When not in use, the handset of an ankle trainer, under 0.5 kg with its cord, hangs by this hook from a sheet-metal lip 3 mm thick, whose edge has a notch 31.5 mm wide and 3 mm deep. The hook goes on the handset's flat back, where two bosses for 2.9 mm tapping screws lie 20 mm apart and 15 mm above the notch's floor. It must not fit over the machine's 4 mm side plates, because a handset hung there would be in the moving foot's path; patients hang it up by feel, and 200 are made a year.

The gap decides this part. At 3.6 mm it slips over a 3 mm lip without aim, but a 4 mm plate won't enter. That difference has to hold for years, so I mill the hook from 6061 and anodise it; a bent strip could be forced open.

The leg behind the lip is 3 mm thick and reaches down 15 mm, so a tug on the cord doesn't unhook it. At 30 mm the hook is 1.5 mm narrower than the notch, which keeps the handset from sliding along the edge.

Above the seat a 5 mm bridge has the full height of 6.6 mm. Beyond it the hook is cut down to 4.2 mm, where two 3.2 mm holes take the screws. The handset's back closes the gap's other side, so the piece is open there and can be milled from two faces. Corners are rounded to 4 mm for the hand.

The model, in build123d:

```python
"""Handset hook. Z points out of the handset's back, Y up. The origin is the middle of that back, 12 above the notch's floor."""

import math
from build123d import *

RAIL_TOP = 144
HANDSET_AT = (69, 153)
HOLDER_T = 3
HOOK_W, HOOK_T, HOOK_GAP, HOOK_SPAN, HOOK_BRIDGE, HOOK_SCREWS, HOOK_NOTCH = 30, (4.2, 3), HOLDER_T + 0.6, (-15, 24), 5, (-10, 10), (31.5, 3)


def sin(degrees):
    return math.sin(math.radians(degrees))


def tan(degrees):
    return math.tan(math.radians(degrees))


def filleted(corners, closed):
    """Lines and arcs through corners (x, y) or (x, y, radius)."""
    spots, runs = [Vector(c[0], c[1]) for c in corners], []
    for k, (corner, here) in enumerate(zip(corners, spots)):
        radius = corner[2] if len(corner) > 2 else 0
        if not radius:
            runs.append((here, None, here))
            continue
        back, on = (spots[k - 1] - here).normalized(), (spots[(k + 1) % len(spots)] - here).normalized()
        half = back.get_angle(on) / 2
        runs.append((here + back * (radius / tan(half)), here + (back + on).normalized() * (radius / sin(half) - radius), here + on * (radius / tan(half))))
    edges = []
    for k, (start, middle, end) in enumerate(runs):
        if middle is not None:
            edges.append(Edge.make_three_point_arc(start, middle, end))
        if (closed or k + 1 < len(runs)) and (runs[(k + 1) % len(runs)][0] - end).length > 1e-6:
            edges.append(Edge.make_line(end, runs[(k + 1) % len(runs)][0]))
    return Wire(edges)


def outline(corners):
    face = Face(filleted(corners, True))
    return face if face.normal_at().Z > 0 else -face


HOOK_SEAT = RAIL_TOP - HOOK_NOTCH[1] - HANDSET_AT[1]
HOOK_SCREW_Y = HOOK_SEAT + 15
HOOK_HEIGHT = HOOK_GAP + HOOK_T[1]


def hook_plan():
    return outline([(side * HOOK_W / 2, HOOK_SEAT + y, 4) for side, y in ((-1, HOOK_SPAN[0]), (1, HOOK_SPAN[0]), (1, HOOK_SPAN[1]), (-1, HOOK_SPAN[1]))])


with BuildPart() as hook:
    extrude(hook_plan(), amount=HOOK_HEIGHT)
    with Locations((0, HOOK_SEAT)):
        Box(HOOK_W, -HOOK_SPAN[0], HOOK_GAP, align=(Align.CENTER, Align.MAX, Align.MIN), mode=Mode.SUBTRACT)
    with Locations((0, HOOK_SEAT + HOOK_BRIDGE, HOOK_T[0])):
        Box(HOOK_W, HOOK_SPAN[1], HOOK_HEIGHT, align=(Align.CENTER, Align.MIN, Align.MIN), mode=Mode.SUBTRACT)
    with Locations(*[(x, HOOK_SCREW_Y) for x in HOOK_SCREWS]):
        Hole(3.2 / 2)

result = hook.part
```
